Background: a 98 kg spraying drone lands on two bent tube skids. Its four feet keep the tubes off stones and concrete, and they wear out.

Requirements:
- Fits a straight stretch of 28 mm aluminium tube whose axis runs 18.6 mm above the ground.
- The tube has a 4.5 mm cross hole for an M4 screw and lock nut, 4.5° off level.
- Must go on and come off with the skid in place; the tube's ends are not accessible.
- Standing load with a full tank 290 N on a front foot and 190 N on a rear one. In a tilted landing one foot may briefly take the full 960 N.
- Mud, fertiliser, frost and sun.
- 200,000 a year, plus spares.

Since the tube's ends are closed off, the foot can't be a sleeve. I make it a U that pushes on from below. It wraps the lower half of the tube and rises 6 mm above its axis, with the mouth opening slightly, so nothing has to spring. One M4 cross screw holds it and stops it turning or sliding.

It is moulded in PA6-GF30, which takes wear and knocks and is cheap to replace. The length is 40 mm, so even 960 N presses on the tube with only 960 / (28 × 40) = 0.9 MPa. There are 4 mm of plastic under the tube to wear away. The sides slope in toward a 14 mm sole, which sheds mud and frees the piece from the mould. The screw hole is drilled afterwards, which saves a slide in the tool.

The part in CadQuery (millimetres):

```python
"""Foot. The origin lies on the tube's axis, 18.6 mm above the ground; y runs along the tube, and z points up, leaning 4.5° with the skid."""

from math import radians, tan
import cadquery as cq

HOOP_D = 28


def both_sides(half):
    return half + [(-x, z) for x, z in reversed(half)]


FOOT_HALF, FOOT_MOUTH = 17, both_sides([(HOOP_D / 2, 0), (HOOP_D / 2 + 0.15, 7)])
inset = 26 * tan(radians(2))

foot = (
    cq.Workplane("XZ")
    .polyline(both_sides([(8, -18), (FOOT_HALF - 0.15, -7.5), (FOOT_HALF + 0.1, 6)]))
    .close()
    .extrude(22, both=True)
)
foot = foot.edges("|Y").filter(lambda e: abs(e.Center().z + 7.5) < 0.1).fillet(4)
foot = foot.edges("|Y").filter(lambda e: abs(e.Center().z + 18) < 0.1 and abs(abs(e.Center().x) - 8) < 0.1).fillet(2)

ends = (
    cq.Workplane("XY", origin=(0, 0, 6))
    .rect(60, 40)
    .workplane(offset=-26)
    .rect(60 - 2 * inset, 40 - 2 * inset)
    .loft(ruled=True)
)
hoop = cq.Workplane("XZ").circle(HOOP_D / 2).extrude(30, both=True)
mouth = cq.Workplane("XZ").polyline(FOOT_MOUTH).close().extrude(30, both=True)
hole = cq.Workplane("YZ").circle(4.5 / 2).extrude(FOOT_HALF + 1, both=True)

result = foot.intersect(ends).cut(hoop).cut(mouth).cut(hole)
```
